Design the fixed axle on which a robot's bell crank swings, at the head of its aluminium lower arm. All heights are from the arm's machined face, outward.

- Arm: a pilot bore of 100 mm, 5 deep, and six M6 threads on a 118 mm circle, 14 deep.
- Bearings: two 7206 B, 30 mm bore, with inner rings from 14 to 46 mm. A KM6 lock nut (M30 × 1.5, 7 mm thick) clamps them.
- The crank's plate sweeps over the arm at 11 mm, and nothing fixed may touch it.
- The inside of the crank's end cap lies at 55 mm.
- Load: up to 11 kN across the axis when the arm hits a stop. It acts 13 mm behind the arm's face, where the rods run.
- Oil mist; 300 a year.

The rods pull behind the arm's face while the bearings sit in front of it, so the axle is bent as well as pushed. At the middle of the first bearing the moment is 11,000 N × 35 mm. On a 30 mm section (2,650 mm³) that makes 145 MPa, well within C45.

Flange and axle are turned as one piece from a sawn slug, so no joint lies between them. The flange is 136 mm across and 8 thick, which leaves 3 mm under the crank's plate. For the same reason its six M6 screws are countersunk. A 99.96 mm spigot, 4 deep, centres it and takes the side load off the screws.

A 38 mm shoulder puts the inner rings at 14 mm. The thread starts behind a relief that ends 1 mm inside the bearing stack, so the nut always clamps the rings. The axle ends at 54 mm, 1 mm short of the cap.

CAD program (FreeCAD, mm):

```python
"""Crank stub."""

import math
import FreeCAD as App
import Part
from FreeCAD import Vector

LEAD = 0.5  # lead-in chamfers
PLAY = 0.04  # off the diameter of a pilot or journal
CLEAR = {3: 3.4, 4: 4.5, 5: 5.5, 6: 6.6, 8: 9, 10: 11}
ARM_FAR = 120
STUB_FLANGE, STUB_T, STUB_PCD, STUB_PILOT, STUB_SPIGOT = 136, 8, 118, 100, 4
CRANK_Y = ARM_FAR + STUB_T + 3
CRANK_BEARING, CRANK_NUT = (30, 62, 16), (45, 7, 1.5)  # two 7206 B, back to back; lock nut KM6: outside, thickness, pitch
CRANK_LIP = 3


def polar(r, angle):
    return r * math.cos(math.radians(angle)), r * math.sin(math.radians(angle))


def circle_of(pcd, count, first=0):
    return [polar(pcd / 2, first + 360 * k / count) for k in range(count)]


def turned(profile):
    """Revolves (radius, height) corners about the Z axis."""
    corners = [Vector(r, 0, z) for r, z in profile]
    half = Part.Face(Part.makePolygon(corners + corners[:1]))
    return half.revolve(Vector(0, 0, 0), Vector(0, 0, 1), 360)


def countersink(z, points, d):
    """For ISO 10642 heads."""
    return [Part.makeCone(1.12 * d, 0, 1.12 * d, Vector(x, y, z), Vector(0, 0, -1)) for x, y in points]


STUB_SEAT = CRANK_Y + CRANK_LIP - ARM_FAR
STUB_STACK = STUB_SEAT + 2 * CRANK_BEARING[2]
STUB_END, STUB_RELIEF, STUB_R, STUB_SHOULDER_R = STUB_STACK + CRANK_NUT[1] + 1, (STUB_STACK - 3.5, STUB_STACK - 1), CRANK_BEARING[0] / 2, CRANK_BEARING[0] / 2 + 4
STUB_PROFILE = [(0, -STUB_SPIGOT), ((STUB_PILOT - PLAY) / 2 - LEAD, -STUB_SPIGOT), ((STUB_PILOT - PLAY) / 2, LEAD - STUB_SPIGOT), ((STUB_PILOT - PLAY) / 2, 0), (STUB_FLANGE / 2 - LEAD, 0),
                (STUB_FLANGE / 2, LEAD), (STUB_FLANGE / 2, STUB_T - LEAD), (STUB_FLANGE / 2 - LEAD, STUB_T), (STUB_SHOULDER_R + 2, STUB_T), (STUB_SHOULDER_R, STUB_T + 2), (STUB_SHOULDER_R, STUB_SEAT),
                (STUB_R, STUB_SEAT), (STUB_R, STUB_RELIEF[0]), (STUB_R - 1.1, STUB_RELIEF[0]), (STUB_R - 1.1, STUB_RELIEF[1]), (STUB_R, STUB_RELIEF[1]), (STUB_R, STUB_END - 1), (STUB_R - 1, STUB_END), (0, STUB_END)]
STUB_HOLES = circle_of(STUB_PCD, 6)

stub = turned(STUB_PROFILE)
stub = stub.cut([Part.makeCylinder(CLEAR[6] / 2, STUB_T, Vector(x, y, 0)) for x, y in STUB_HOLES])
stub = stub.cut(countersink(STUB_T, STUB_HOLES, 6))

result = stub
Part.show(result)
```
